Two small compression springs preload a flexure stage. Each must stand free, centred at both ends, without rubbing anything along its length.
- Spring: 4.0 mm outside, 2.8 mm bore, 0.6 mm wire, closed ends. Force up to 18 N.
- At one end is a round recess, 4.2 mm across and 0.8 mm deep. The spring must bear level with its mouth.
- At the other end is the flat point of an M5 set screw.
- Everything goes in from the screw's side, through the screw's own tapped hole: a 4.2 mm bore with an M5 thread cut in it. The seat on the screw stays inside this hole.
- One piece should serve both ends: 800 a year.
- Clean-room air; no grease.

A flange with a spigot serves both ends. The flange is 4.1 mm across, so it passes the 4.2 mm bore and centres itself in the recess. At 0.8 mm thick it fills the recess exactly and puts the spring level with the mouth. On the set screw it lies flat against the point, which cannot centre it; the 4.2 mm bore round it does, with 0.05 mm clear all round.

The spigot is 2.6 mm across, 0.1 mm clear of the spring all round. It stands 0.7 mm high, enough to hold the whole 0.6 mm end coil, yet short enough to leave the working coils free.

All of it is round on one axis, so it is turned from 303 bar and parted off in one set-up. Bare stainless needs no coating that could flake.

The model, in OpenSCAD:

```openscad
// Spring seat. The spring bears on z = 0.

$fn = 96;

flange_d = 4.1;
flange_t = 0.8;
spigot_d = 2.6;
spigot_l = 0.7;
eps = 0.01;

union() {
    translate([0, 0, -flange_t])
        cylinder(d = flange_d, h = flange_t);

    // The spigot is sunk into the flange by eps.
    translate([0, 0, -eps])
        cylinder(d = spigot_d, h = spigot_l + eps);
}
```
